- Axle of the roller in a gripper jaw's forked tail; one end of a small spring also hooks onto it.
- Datum: the fork's middle plane.
- Roller: a ball bearing with a 3 mm bore, 4 mm wide, loaded with 70 N. Its inner ring stands still on the pin.
- Fork: the cheeks reach from 2.15 to 4 mm on either side, with 3 mm bores, chamfered 0.3 mm at their outer edges.
- The pin goes in from above and must stay put without any further part.
- Spring: an eye of 0.3 mm wire pulls sideways, 5.75 mm above the datum, with up to 1.9 N.
- A frame plate lies 7.5 mm above the datum. The eye must be lifted off and changed under it.
- 3,000 a year.

The bearing's inner ring stands still on this pin. Only the spring's eye rubs on it, turning 22° in its groove as the jaw swings, with 1.9 N at most. That is light, so the pin can stay soft; look at the groove for wear whenever the spring is changed. I turn it from 303 stainless steel, which cuts well and needs no plating, and groove and part it in the same chucking.

The lower length is 2.995 mm and slips through bearing and lower cheek. From the upper cheek on it is 3.025 mm, so only that cheek grips it and the bearing is never forced. A cone under a 3.6 mm collar seats in the cheek's chamfer and stops the pin at the right depth, with its lower end flush.

With 70 N shared by two cheeks, shear is 35 / 7 = 5 MPa.

Above the collar a 2.2 mm stem carries a groove, 0.8 mm wide and 1.2 mm in diameter, for the spring's eye. The head above it is only 0.35 mm high and ends at 6.5 mm. That leaves 1 mm under the plate to lift the eye over.

CAD program (build123d, mm):

```python
"""Roller pin. The roller's axle, pressed into the upper cheek until its collar seats in the chamfer; the neck above takes the spring's eye."""

from build123d import *

LEAD_IN = 0.3
SNUG = 0.005
PRESS = 0.025
FORK_W = 8
FORK_GAP = 4.8
PAD_H = 0.25
AXLE_D = 3
AXLE_COLLAR_H = 0.2
HOOK_Z, HOOK_GROOVE_D, HOOK_GROOVE_W, HOOK_HEAD_D, HOOK_HEAD_H = 5.75, 1.2, 0.8, 2.2, 0.35  # 1 is left under the plate, to change the spring
AXLE_TOP = HOOK_Z + HOOK_GROOVE_W / 2 + HOOK_HEAD_H


def half_section(points, plane=Plane.XZ):
    """The outline of a turned shape, as (radius, height) corners."""
    with BuildSketch(plane) as section:
        with BuildLine():
            Polyline(*points, close=True)
        make_face()
    return section.sketch


cheek, shank, land, collar = FORK_W / 2, (AXLE_D - SNUG) / 2, (AXLE_D + PRESS) / 2, AXLE_D / 2 + LEAD_IN
neck, head, upper, lower = HOOK_GROOVE_D / 2, HOOK_HEAD_D / 2, HOOK_Z + HOOK_GROOVE_W / 2, HOOK_Z - HOOK_GROOVE_W / 2
outline = [
    (0, -cheek), (shank - LEAD_IN, -cheek), (shank, LEAD_IN - cheek), (shank, FORK_GAP / 2 - PAD_H), (land, FORK_GAP / 2 - PAD_H),
    (land, cheek - (collar - land)), (collar, cheek), (collar, cheek + AXLE_COLLAR_H), (head, cheek + AXLE_COLLAR_H),
    (head, lower), (neck, lower), (neck, upper), (head, upper), (head, AXLE_TOP), (0, AXLE_TOP),
]
with BuildPart() as pin:
    revolve(half_section(outline), Axis.Z)

result = pin.part
```
